- This panel closes the front of a small music box, and the shut lid rests on it.
- Datum: its lower left outside corner, seen from the front; x right, z up, in mm. The box is 64 wide.
- Side walls, 3.6 thick, stand at both ends with their outer faces at x = 0 and 64. Each has four through slots 4.85 high, 8.4 apart, centred on z = 16.8.
- The floor is 3.6 thick, level with z = 0 below. Four of its tabs, 9.4 wide and 13.3 apart about x = 32, reach to this wall's outer face.
- The lid is 3.6 thick and weighs about 7 g. Shut, its top must be flush with the sides at z = 36.5.
- No other load than handling. We need 100,000 a year.

The lid sets the height: 36.5 less its 3.6 mm thickness puts this wall's top at 32.9 mm, and the lid simply lies on it.

With only handling and a 7 g lid to bear, 3.6 mm plywood is ample, and it matches the depth of the joints. It is laser-cut, so every edge is square through the sheet.

The body is 56.8 mm wide, to fit between the side walls. Four fingers at each end fill the slots and bring the width to 64 mm, flush outside. They are 4.6 mm high in 4.85 mm slots, which leaves room for glue. Along the bottom, four notches 9.65 mm wide and 3.6 mm high take the floor's 9.4 mm tabs with the same play. The joints locate the panel both ways, so the box needs only clamping while the glue sets.

CAD program (FreeCAD, mm):

```python
"""Front wall, drawn flat: y here is the brief's z, and the outside face lies at z = PLY."""

import FreeCAD as App
import Part
from FreeCAD import Vector

PLY = 3.6  # sold with black faces
LENGTH = 64
HEIGHT = 36.5
FINGERS, FINGER_W, FINGER_PITCH, FINGER_MID = 4, 4.6, 8.4, 16.8
TABS = 4
LONG_TAB_W, LONG_TAB_PITCH = 9.4, 13.3
GLUE_PLAY = 0.25
height = HEIGHT - PLY

wall = Part.makeBox(LENGTH - 2 * PLY, height, PLY, Vector(PLY, 0, 0))

fingers = []
for i in range(FINGERS):
    y = FINGER_MID + (i - (FINGERS - 1) / 2) * FINGER_PITCH
    fingers.append(Part.makeBox(LENGTH, FINGER_W, PLY, Vector(0, y - FINGER_W / 2, 0)))

slots = []
slot_w = LONG_TAB_W + GLUE_PLAY
for i in range(TABS):
    x = LENGTH / 2 + (i - (TABS - 1) / 2) * LONG_TAB_PITCH
    slots.append(Part.makeBox(slot_w, PLY, PLY, Vector(x - slot_w / 2, 0, 0)))

result = wall.multiFuse(fingers).cut(Part.makeCompound(slots)).removeSplitter()
Part.show(result)
```
